- Job: hold a 400 V bushing's live stem and nut away from a transformer's earthed cover, and pass the nut's force up to that cover.
- All heights are measured down from the cover's underside, on the bushing's axis.
- Above: a 3 mm cushion, 104 mm outside and 67 mm bore, lies against the cover round its 70 mm hole. The upper porcelain's spigot, 66 mm across, reaches down to 8 mm.
- Through the middle: a 42 mm copper stem.
- Below: a nut 65 mm across flats, with a thin cushion on it whose upper face is at 31 mm.
- Force: about 13 kN of steady squeeze (estimate: 110 N m on M42).
- Live metal needs at least 10 mm to the cover.
- Surroundings: mineral oil, -25 to 105 °C.
- The next bushing is 187.5 mm away.
- Quantity: 1,200 a year.

The ring has to insulate and carry 13 kN of steady squeeze in hot oil. Fired porcelain does both and doesn't creep.

It fills the height between the cushions: 31 - 3 = 28 mm. That also keeps the nut well beyond 10 mm from the cover. The outside is 104 mm, to match the cushion above.

A socket in the top, 70 mm across and 8 mm deep, takes the upper porcelain's spigot. The spigot enters by 5 mm and stops 3 mm short of the floor, so the force goes through the cushion and not through the spigot. Under the socket 20 mm of porcelain remains. The shear there is 13,000 / (π x 70 x 20) = 3 MPa. Bending is harder on it: the nut bears about 27.5 mm from the axis and the cushion about 43.5 mm, so the ring is twisted by 13,000 x 16 / 2π = 33,000 N mm. Even counted as a plain ring 20 mm thick, it is pulled at the top of its bore with only 6 x 33,000 / (22.5 x 20² x ln(52 / 22.5)) = 26 MPa, about half of the 50 MPa that unglazed porcelain bears in bending.

Firing isn't accurate, so the fits are loose: 1.5 mm round the stem in a 45 mm bore, and 2 mm round the spigot. The outer edges are rounded, 8 mm below and 2 mm above, because sharp porcelain edges chip. The edges of the bore and the socket have a 1 mm radius for the same reason. In a sharp inner corner a crack can start, so the socket's has a 2 mm radius. That ends 1 mm below the spigot's end, and so clears the spigot even where the ring sits off centre.

The part in CadQuery (millimetres):

```python
"""LV lower ring. z = 0 is its underside, 31 mm below the cover's underside, and z points up."""

import cadquery as cq

BASE_H = 100
PAN_H = 175
PANEL_H = 900
PANEL_LAP = 10
PANEL_Z = BASE_H + PAN_H - PANEL_LAP
COLLAR_Z = PANEL_Z + PANEL_H - PANEL_LAP
COLLAR_H = 67
RIM_Z = COLLAR_Z + COLLAR_H
RIM_T = 8
RIM_TOP = RIM_Z + RIM_T
STOP = 5
FIBRE_T = 1  # cushion between metal and porcelain
COVER_T = 8
COVER_Z = RIM_TOP + STOP
PHASE = dict(stem=42, hole=70, foot=104, nut_h=21)
LINER_T = 3
BAR_T = 6
LINK_Z = 1176  # underside of the copper connector under the nut, measured from the ground like the cover's height


def lv_ring_height(b):
    return COVER_Z - LINER_T - (LINK_Z + BAR_T + b["nut_h"] + FIBRE_T)


b = PHASE

bore, socket, height = b["stem"] / 2 + 1.5, b["hole"] / 2, lv_ring_height(b)
foot = b["foot"] / 2
floor = height - COVER_T  # of the socket
edge, corner = 1, 2  # radii: edges of bore and socket, and the socket's inner corner

result = (
    cq.Workplane("XZ")
    .moveTo(bore + edge, 0)
    .lineTo(foot - 8, 0)
    .tangentArcPoint((foot, 8), relative=False)
    .lineTo(foot, height - 2)
    .tangentArcPoint((foot - 2, height), relative=False)
    .lineTo(socket + edge, height)
    .tangentArcPoint((socket, height - edge), relative=False)
    .lineTo(socket, floor + corner)
    .tangentArcPoint((socket - corner, floor), relative=False)
    .lineTo(bore + edge, floor)
    .tangentArcPoint((bore, floor - edge), relative=False)
    .lineTo(bore, edge)
    .tangentArcPoint((bore + edge, 0), relative=False)
    .close()
    .revolve(360, (0, 0, 0), (0, 1, 0))
)
```
